- Base of a 1U rack server (7.3 kg), hung in rack rails, indoors. 50,000 a year.
- Datum (mm): x mid-body, y rearward from rack posts, z from underside.
- Room: x ±216.3, y −11.5 to 381.2, z to 42.2.
- Rail studs: y 53/322, z 15.
- Ear screws M3 (y,z): (12,11),(24,22).
- Cover studs, neck 2.6: y 48/190/340, z 36.5; slide back 10, then lift.
- M3 supports, z 4: (43,14),(114,4),(207,48),(24,136),(28,224),(142,221),(24,371),(120,371),(78,52),(78,168),(196,268),(196,340),(107,238),(107,343),(-101.5,238),(-101.5,313),(-46.5,239),(-46.5,287),(-46.5,332),(-57.5,367).
- Bracket feet, 2.5 rivets: (11.5,5/70/135),(-72.5,220/293/366),(30,72/86),(129/205,0.5),(-28.5,175.3),(-58,192.3),(-98.5/-89.5,180),(-6.5/2.5,169); left wall (y,z): (28/105,36.5).
- Bay-wall tenons 12×1: x −211.4/−103.2, y 12/128.
- Drive carriers slide at z 2.3, edges x −208.7/−105.9/−100.5/2.4.
- Backplane: rear y 152.6, lower edge z 2.4; 50 N at x −136.6 and −28.4.
- Rear (x,z): inlet (-190,21.5), supply screws (-206,35.3),(-113,9), strap (-209,28), supply fan (-144,21.5), network (140/162,12.6), USB (202,9.5/18), video (60,11.9); cards x 0–177 above z 20, but a bracket tab at x 0 reaches down to z 19.2; exhaust elsewhere.

The pan is stamped from 1 mm galvanised coil, with the bends formed in the die. At 50,000 a year that pays for the tool, and the zinc is already on. Floor, side walls and rear wall are one piece, so the weight can reach the rail studs without crossing a joint.

- **Cover slots:** L-shaped, 3.1 high. The closed end stops the 2.6 neck after 10 mm, where a 3.4 throat opens upwards.
- **Carrier rails:** three embossed ribs, 1.3 high and 80 long, lift the carriers' edges to z 2.3. The middle rib is 9 wide and serves both bays.
- **Backplane stops:** four lances, 5.5 wide, stand about 0.1 behind the board's lower edge. Each takes 25 N: 25 × 1.9 × 6 / 5.5 = 52 MPa at the root.
- **Joints:** twenty 4.2 holes take clinched standoffs. Rivet holes are countersunk from outside, so no rivet stands proud towards rails or neighbours.
- **Exhaust:** 4.4 square holes at 5.6 pitch fill the free parts of the rear wall.

The model, in FreeCAD:

```python
"""Pan."""

import math
import FreeCAD as App
import Part
from FreeCAD import Vector

WIDTH, DEPTH, HEIGHT, FRONT = 434.6, 382.2, 43.2, -12.5
T, THIN, THICK = 1.0, 0.8, 1.5  # sheet, light and heavy sheet
WALL = WIDTH / 2 - T
REAR = DEPTH - 1.2
WALL_TOP = 41.6
SIDES = (-1, 1)
RIVET_D = 2.5
RIVET_HEAD = 4
M3_CLEAR = 3.4
STUD_HOLE = 5.4
STANDOFF_D = 4.2
RAIL_STUD_Y, RAIL_STUD_Z = (53, 322), 15
COVER_STUD_Y = (48, 190, 340)
COVER_STUD_Z = 36.5
COVER_TRAVEL = 10
STUD_NECK = 2.6
SQUARE_VENT = 4.4
SQUARE_PITCH = 5.6
FLOOR_RIB = (-85, 282, 122, 8, 1.2)  # x, y, length, width, height
EAR_SCREWS = ((12, 11), (24, 22))
USB_Z = (9.5, 18)
SATA_X = 20.7
BAY_X, BAY_Z, BAY_W, BAY_H = (-157.3, -49.1), 15.9, 107.2, 27.2
BAY_FLOOR = BAY_Z - BAY_H / 2
BAY_WALL_X, CAGE_RIGHT = [x - BAY_W / 2 - T for x in BAY_X], BAY_X[1] + BAY_W / 2
BAY_RIBS = [(x, 69, 80, w, BAY_FLOOR - T) for x, w in ((-208.5, 3), (-103.2, 9), (1.5, 3))]
TENON_Y, TENON_W = (12, 128), 12
BACKPLANE_Y = 151
BACKPLANE_STOP_X, BACKPLANE_STOP_W = [x + SATA_X + s * 10 for x in BAY_X for s in SIDES], 5.5
LATCH_POST = (79, 25)
FAN_Z = 21.5
FAN_PITCH = 42
FRONT_FANS = App.Placement(Vector(167, 10, 0), App.Rotation())
CARD_FAN = App.Placement(Vector(-38.5, 192, 0), App.Rotation(Vector(0, 0, 1), -30))
PCB, BOARD_Z = 1.6, 4
BOARD_TOP = BOARD_Z + PCB
BOARD_SCREWS = [(43, 14), (114, 4), (207, 48), (24, 136), (28, 224), (142, 221), (24, 371), (120, 371)]
BAFFLE_SCREWS, HOLDER_SCREWS, RISER_POSTS = [(78, 52), (78, 168)], [(196, 268), (196, 340)], [(107, 238), (107, 343)]
BOARD_HOLES = BOARD_SCREWS + BAFFLE_SCREWS + HOLDER_SCREWS + RISER_POSTS
RJ45_X = (140, 162)
REAR_USB_X = 202
VGA_X = 60
PSU_FAN_X = -144
INLET_X = -190
PSU_TABS, PSU_SCREWS, RETAINER_SCREW = [(-101.5, 238), (-101.5, 313)], [(-206, 35.3), (-113, 9)], (-209, FAN_Z + 6.5)
PARTITION_X = -66
GUIDE_SCREWS = [(-46.5, 239), (-46.5, 287), (-46.5, 332), (-57.5, 367)]
CLIPS = [(-94, 188), (-2, 177)]
RISER_X = 108.4
SLOT_SILL = 20
BLANK_W = 18.42
CARD_Z = (35.4, 22.3)
CARD_SEAT = 3.4
BRACKET_Z = (CARD_Z[0] - 7, CARD_Z[1] + 7)  # a bracket's middle lies toward its card's parts
SLOT_ENDS = (RISER_X - CARD_SEAT - 104.9, RISER_X + PCB + CARD_SEAT + 63.6)  # from the fingers' edge to the bracket's tab


def level(z):
    return App.Placement(Vector(0, 0, z), App.Rotation())


def across(y):
    return App.Placement(Vector(0, y, 0), App.Rotation(Vector(1, 0, 0), 90))


def side(x):
    return App.Placement(Vector(x, 0, 0), App.Rotation(Vector(1, 1, 1), 120))


def around(middle, size):
    return middle - size / 2, middle + size / 2


def block(x, y, z):
    """A box between limits."""
    size = [abs(b - a) for a, b in (x, y, z)]
    return Part.makeBox(*size, Vector(min(x), min(y), min(z)))


def bent(plane, path, width, t=T, r=1):
    """Sheet along its middle line, with an inside radius of r thicknesses at each bend."""
    outline = []  # end points and arcs, joined by straight lines
    for course in (path, path[::-1]):  # up one face of the sheet and back down the other
        points = [Vector(*p) for p in course]
        ways = [(b - a).normalize() for a, b in zip(points, points[1:])]
        off = [Vector(-way.y, way.x) * (t / 2) for way in ways]
        outline.append([points[0] + off[0]])
        for corner, a, b, off_a, off_b in zip(points[1:], ways, ways[1:], off, off[1:]):
            half = math.acos(a.dot(b)) / 2
            setback = (r + 0.5) * t * math.tan(half)
            start, end = corner - a * setback + off_a, corner + b * setback + off_b
            inward = (b - a).normalize()
            centre = corner + inward * ((r + 0.5) * t / math.cos(half))
            outline.append([start, centre - inward * (start - centre).Length, end])
        outline.append([points[-1] + off[-1]])
    edges = []
    for piece, following in zip(outline, outline[1:] + outline[:1]):
        if len(piece) == 3:
            edges.append(Part.Arc(*piece).toShape())
        edges.append(Part.makeLine(piece[-1], following[0]))
    sheet = Part.Face(Part.Wire(edges)).extrude(Vector(0, 0, width))
    sheet.Placement = plane
    return sheet


def rounded(w, h, r, z):
    """A rectangular wire with round corners."""
    x, y = w / 2 - r, h / 2 - r
    arcs = [
        Part.makeCircle(r, Vector(cx, cy, z), Vector(0, 0, 1), 90 * i, 90 * i + 90)
        for i, (cx, cy) in enumerate([(x, y), (-x, y), (-x, -y), (x, -y)])
    ]
    edges = []
    for arc, following in zip(arcs, arcs[1:] + arcs[:1]):
        edges += [arc, Part.makeLine(arc.Vertexes[-1].Point, following.Vertexes[0].Point)]
    return Part.Wire(edges)


def copies(shape, plane, points):
    """The shape at each point of the plane."""
    placed = []
    for x, y in points:
        item = shape.copy()
        item.Placement = plane * App.Placement(Vector(x, y, 0), App.Rotation())
        placed.append(item)
    return placed


def pierce(plane, points, w, h=None, r=0.5, depth=2 * T):
    """Round holes or windows, to a depth on both sides of the plane."""
    if h:
        hole = Part.Face(rounded(w, h, r, -depth)).extrude(Vector(0, 0, 2 * depth))
    else:
        hole = Part.makeCylinder(w / 2, 2 * depth, Vector(0, 0, -depth))
    return copies(hole, plane, points)


def rivet_holes(plane, points):
    """Countersunk holes, which run from the plane along its normal."""
    r, head, depth = RIVET_D / 2 + 0.05, RIVET_HEAD / 2, T + THICK + 0.1
    sink = head - r
    hole = Part.makeCone(head, r, sink).fuse(Part.makeCylinder(r, depth - sink, Vector(0, 0, sink)))
    return copies(hole, plane, points)


def emboss(width, length, h, r=1):
    """A rib with 45 degree flanks; width and length are those of its flat top."""
    foot = rounded(width + 2 * h, length + 2 * h, r + h, 0)
    top = rounded(width, length, r, h)
    return Part.makeLoft([foot, top], True, True)


def on_floor(points, place):
    return [tuple(place.multVec(Vector(x, y, 0)))[:2] for x, y in points]


def fan_half(count):
    return FAN_PITCH * count / 2 + 3


def fan_feet(count):
    return [(s * (fan_half(count) - 7), -9.5) for s in SIDES]


CAGE_RIVETS = [(CAGE_RIGHT + 7, y) for y in (5, 70, 135)]
CAGE_WALL_RIVETS = [(y, 36.5) for y in (28, 105)]
PARTITION_RIVETS = [(PARTITION_X - 6.5, y) for y in (220, 293, 366)]
POST_RIVETS = [(30, LATCH_POST[0] + s * 7) for s in SIDES]
CLIP_RIVETS = [(x + s * 4.5, y - 8) for x, y in CLIPS for s in SIDES]
PAN_RIVETS = CAGE_RIVETS + PARTITION_RIVETS + on_floor(fan_feet(2), FRONT_FANS) + on_floor(fan_feet(1), CARD_FAN) + CLIP_RIVETS
STANDOFFS = BOARD_HOLES + PSU_TABS + GUIDE_SCREWS

mid = WALL - T / 2
pan = bent(across(REAR - 2 * T), [(-mid, WALL_TOP), (-mid, T / 2), (mid, T / 2), (mid, WALL_TOP)], REAR - 2 * T - FRONT - 2.1)
pan = pan.fuse(bent(side(-WALL + 3.2), [(FRONT + T, T / 2), (REAR - T / 2, T / 2), (REAR - T / 2, WALL_TOP)], 2 * WALL - 6.4))

for s in SIDES:
    pan = pan.fuse(block((s * WALL, s * (WALL - T)), (REAR - 3, REAR), (3.5, WALL_TOP)))
    pan = pan.cut(pierce(side(s * mid), [(y, RAIL_STUD_Z) for y in RAIL_STUD_Y], STUD_HOLE))
    for y in COVER_STUD_Y:  # L-slots
        low, back = COVER_STUD_Z - STUD_NECK / 2 - 0.1, y + COVER_TRAVEL + STUD_NECK / 2
        slot = [(y - 2, low), (back, low), (back, HEIGHT), (back - 3.4, HEIGHT), (back - 3.4, low + 3.1), (y - 2, low + 3.1)]
        outline = Part.makePolygon([Vector(s * mid - T, *p) for p in slot + slot[:1]])
        pan = pan.cut(Part.Face(outline).extrude(Vector(2 * T, 0, 0)))
    pan = pan.cut(pierce(side(s * mid), EAR_SCREWS, STANDOFF_D))

for x, y, length, width, h in [FLOOR_RIB, *BAY_RIBS]:
    rib = emboss(width, length, h)
    pan = pan.fuse(rib.translated(Vector(x, y, T))).cut(rib.translated(Vector(x, y, 0)))

pan = pan.cut(pierce(level(0), STANDOFFS, STANDOFF_D))
pan = pan.cut(pierce(level(0), [(x + T / 2, y) for x in BAY_WALL_X for y in TENON_Y], T + 0.2, TENON_W + 0.2, 0.1))

stop = BACKPLANE_Y + PCB + 0.3
for x in BACKPLANE_STOP_X:  # lances behind the backplane's lower edge take the push on the drives' sockets
    pan = pan.cut(block(around(x, BACKPLANE_STOP_W + 2.4), (stop - 1.8, stop + 5.2), (0, T)))
    pan = pan.fuse(bent(side(x - BACKPLANE_STOP_W / 2), [(stop - 3, T / 2), (stop, T / 2), (stop + 0.8, 5)], BACKPLANE_STOP_W))

pan = pan.cut(rivet_holes(level(0), PAN_RIVETS + POST_RIVETS))
pan = pan.cut(rivet_holes(side(-WALL), CAGE_WALL_RIVETS))

rear = REAR - T / 2  # ports and vents
pan = pan.cut(block((SLOT_ENDS[0] - THIN - 0.4, SLOT_ENDS[1] + THIN + 0.4), (REAR - 2, DEPTH), (SLOT_SILL - 0.4, HEIGHT)))
pan = pan.cut(block((SLOT_ENDS[0] - THIN - 0.4, SLOT_ENDS[0] + 2), (REAR - 2, DEPTH), (BRACKET_Z[0] - BLANK_W / 2 - 0.4, HEIGHT)))
pan = pan.cut(pierce(across(rear), [(INLET_X, FAN_Z)], 28, 21, 2))
pan = pan.cut(pierce(across(rear), PSU_SCREWS + [RETAINER_SCREW], M3_CLEAR))
pan = pan.cut(pierce(across(rear), [(x, BOARD_TOP + 7) for x in RJ45_X], 13.5, 11))
pan = pan.cut(pierce(across(rear), [(REAR_USB_X, z) for z in USB_Z], 13.6, 6.2))
pan = pan.cut(pierce(across(rear), [(VGA_X, BOARD_TOP + 6.3)], 32, 11))
for (x, z), (columns, rows) in (((PSU_FAN_X, FAN_Z), (7, 6)), ((-86, FAN_Z), (6, 6)), ((-37, FAN_Z), (8, 6)), ((18, 12), (8, 2)), ((104, 12), (9, 2)), ((181.5, 12), (3, 2)), ((REAR_USB_X - SQUARE_PITCH, 32), (5, 3))):
    vents = [
        (x + (i - (columns - 1) / 2) * SQUARE_PITCH, z + (j - (rows - 1) / 2) * SQUARE_PITCH)
        for i in range(columns)
        for j in range(rows)
    ]
    pan = pan.cut(pierce(across(rear), vents, SQUARE_VENT, SQUARE_VENT))

result = pan.removeSplitter()
Part.show(result)
```
